You have the load surface of a 5 t rail cart, 2000 mm along the track (y) and 1600 mm wide (x). Datum: its centre.

- **Load:** feet of 12.3 kN each, at least 100 mm in from the edge.
- **Support beneath, all steel:** girder webs at x = ±562 and ±708, cross beams and ribs. The largest open panel is 318 x 477 mm.
- **Hatch:** 435 x 800 mm with 3 mm corner radii, centred at (-326, 32), flush with your top and cut from whatever plate you choose. Its seat frame, under both of you, measures 466 x 816 mm outside.
- **Fixture:** four M12 bolts on a 450 mm square centred at (282, -96).
- **Lifting:** eye bolts screw into M16 threads beneath you at (±642, ±970).

Indoors, with dust and chips. We need 60 a year.

The foot in the middle of the largest panel settles the thickness. Take a strip as wide as the 318 mm span with fixed edges: 12.3 kN x 318 / 8 over 318 t² / 6. At 8 mm that is 144 MPa. At 6 mm it would be 256 MPa, beyond the yield of S235. So the deck is one 8 mm S235 plate, laser-cut with all its openings, welded to the frame and painted with it.

The hatch opening is 438 x 803 mm, which leaves a 1.5 mm gap all round. Its corners are rounded at 4.5 mm, so the gap stays even there. The plate still laps the seat frame by 14 mm at the sides and 6.5 mm at the ends.

The fixture holes are 13 mm for M12. The lifting holes are 16.6 mm, so an eye bolt passes freely and its thread bites only in the seat below. The outer corners have a 2 mm radius.

The part in CadQuery (millimetres):

```python
"""Deck."""

import cadquery as cq

DECK_L = 2000
DECK_W = 1600
DECK_T = 8
HATCH_W, HATCH_L, HATCH_X, HATCH_Y = 435, 800, -326, 32
HATCH_GAP, HATCH_R = 1.5, 3
FIXTURE_D, FIXTURE_PITCH, FIXTURE_X, FIXTURE_Y = 13, 450, 282, -96
LIFT_X = 642
LIFT_Y = 970
LIFT_THREAD = 16


def corners(x, y):
    return [(-x, -y), (x, -y), (x, y), (-x, y)]


hatch = (
    cq.Workplane("XY")
    .center(HATCH_X, HATCH_Y)
    .rect(HATCH_W + 2 * HATCH_GAP, HATCH_L + 2 * HATCH_GAP)
    .extrude(DECK_T)
    .edges("|Z")
    .fillet(HATCH_R + HATCH_GAP)
)
fixture_holes = (
    cq.Workplane("XY")
    .center(FIXTURE_X, FIXTURE_Y)
    .rarray(FIXTURE_PITCH, FIXTURE_PITCH, 2, 2)
    .circle(FIXTURE_D / 2)
    .extrude(DECK_T)
)
lift_holes = (
    cq.Workplane("XY")
    .pushPoints(corners(LIFT_X, LIFT_Y))
    .circle(LIFT_THREAD / 2 + 0.3)
    .extrude(DECK_T)
)

result = (
    cq.Workplane("XY")
    .rect(DECK_W, DECK_L)
    .extrude(DECK_T)
    .edges("|Z")
    .fillet(2)
    .cut(hatch)
    .cut(fixture_holes)
    .cut(lift_holes)
)
```
